This is the middle section of a 400 W servo motor's body. It grips the stator and leads 65 W forward to the mounting flange.

Datum: front end, z = 0, on the motor's axis; x right, y down.
- Front: flange spigot, 53.97 mm, 3 mm long, with O-ring. Rear, at z = 79.5: bracket spigot, 54.97 mm, 3 mm long, with O-ring.
- Stator: a steel ring of twelve loose segments, 55.09 mm across, z = 11 to 61. It must stay tight at 100 °C.
- Four M3 tie screws run right through at (26, 16.5) and its quarter turns.
- Mounting screws with 8.5 mm heads, on a 70 mm circle at 45°, must pass outside.
- Left side: a cable outlet for a 7 mm hole at y = 0, z = 73; an earth screw M3, reaching 4.75 mm in, at y = 16.5, z = 70.5.
- Bay: 66 mm square. IP55. 10,000 a year.

The outside is the same along the whole length, so an extrusion gives it without draft. 6063-T6 carries the heat: through 795 mm² of section, 65 W over the 36 mm from mid-stack to the frame's front end costs about 15 K.

The section is a 60 mm square with its corners cut back to flats 40 mm wide. A screw head then passes with 0.5 mm to spare, and the lobes that remain hold the 3.6 mm tie channels.

The bore is 55 mm, 0.09 mm under the stator. At 100 °C aluminium outgrows steel by 0.05 mm, so 0.04 mm of grip is left. The first 11 mm are bored to 54 mm: they take the flange's spigot, and their 0.5 mm shoulder stops the stator. Walls are about 2.5 mm at the flats.

The cable hole ends where the rear spigot begins. The earth thread is blind and stops 0.7 mm short of the bore, so it cannot leak.

The model, in OpenSCAD:

```openscad
// Frame, its front end at z = 0. A name that ends in _AT is a distance behind
// the motor's flange face, which lies 9 mm in front of that.

$fn = 96;
eps = 0.01;

SQUARE = 60;
LOBE = 40;  // width of a flat between two corner reliefs
RELIEF_R = 4;
EDGE_R = 1;
FLANGE_L = 9;
FRAME_L = 79.5;
FRAME_AT = FLANGE_L;
LEAD_IN = 0.5;  // length of the chamfers at the bore's two ends
BREAK = 0.3;  // their depth, on the radius
M3_D = 3;
M3_PITCH = 0.5;
M3_DRILL = 2.5;
SCREW_OUT = 26;
SCREW_ACROSS = 16.5;
TIE_HOLES = [
    [SCREW_OUT, SCREW_ACROSS], [-SCREW_ACROSS, SCREW_OUT],
    [-SCREW_OUT, -SCREW_ACROSS], [SCREW_ACROSS, -SCREW_OUT]
];
FRONT_BORE = 54;
MAIN_BORE = 55;
TIE_CHANNEL_D = 3.6;
POWER_OUTLET_AT = 82;  // in a hole just before the spigot, not in a notch at the joint
POWER_HOLE = 7;
EARTH_AT = 79.5;
EARTH_SCREW_L = 6;
WASHER_T = 0.5;
STACK_AT = 20;
LUG_T = 0.75;

function slope(length, angle) = length * tan(angle);

// A round feature, from the corners of its half section [diameter, z].
module turned(profile) {
    rotate_extrude()
        polygon([for (p = profile) [p[0] / 2, p[1]]]);
}

// The body's outline: a square with its four corners relieved.
module lobed() {
    offset(r = EDGE_R) offset(delta = -EDGE_R)
        offset(r = -RELIEF_R) offset(delta = RELIEF_R) {
            square([SQUARE, LOBE], center = true);
            square([LOBE, SQUARE], center = true);
        }
}

// A tapped or reamed hole and the drill's run-on, from z = 0 downward.
module blind_hole(d, deep, drill, drilled) {
    turned([
        [0, eps], [d, eps], [d, -deep], [drill, -deep],
        [drill, -drilled], [0, -drilled - slope(drill / 2, 20)]
    ]);
}

// How deep a blind hole is tapped and drilled for a screw that reaches so far.
module tapped_hole(d, pitch, drill, screw_tip) {
    tapped = screw_tip + 1.5 * pitch;
    drilled = tapped + 1.5 * pitch + 0.05;
    blind_hole(d, tapped, drill, drilled);
}

EARTH_ENGAGED = EARTH_SCREW_L - LUG_T - WASHER_T;
FRAME_BORE = [
    [0, FRAME_L + eps], [MAIN_BORE + 2 * BREAK, FRAME_L + eps],
    [MAIN_BORE + 2 * BREAK, FRAME_L], [MAIN_BORE, FRAME_L - LEAD_IN],
    [MAIN_BORE, STACK_AT - FRAME_AT], [FRONT_BORE, STACK_AT - FRAME_AT],
    [FRONT_BORE, LEAD_IN], [FRONT_BORE + 2 * BREAK, 0],
    [FRONT_BORE + 2 * BREAK, -eps], [0, -eps]
];

module frame() {
    difference() {
        linear_extrude(FRAME_L) lobed();

        turned(FRAME_BORE, $fn = 192);

        for (p = TIE_HOLES)
            translate([p[0], p[1], -eps])
                cylinder(d = TIE_CHANNEL_D, h = FRAME_L + 2 * eps);

        translate([-SQUARE / 2 - eps, 0, POWER_OUTLET_AT - FRAME_AT])
            rotate([0, 90, 0])
                cylinder(d = POWER_HOLE, h = POWER_HOLE + eps);

        translate([-SQUARE / 2, SCREW_ACROSS, EARTH_AT - FRAME_AT])
            rotate([0, -90, 0])
                tapped_hole(M3_D, M3_PITCH, M3_DRILL, EARTH_ENGAGED);
    }
}

frame();
```
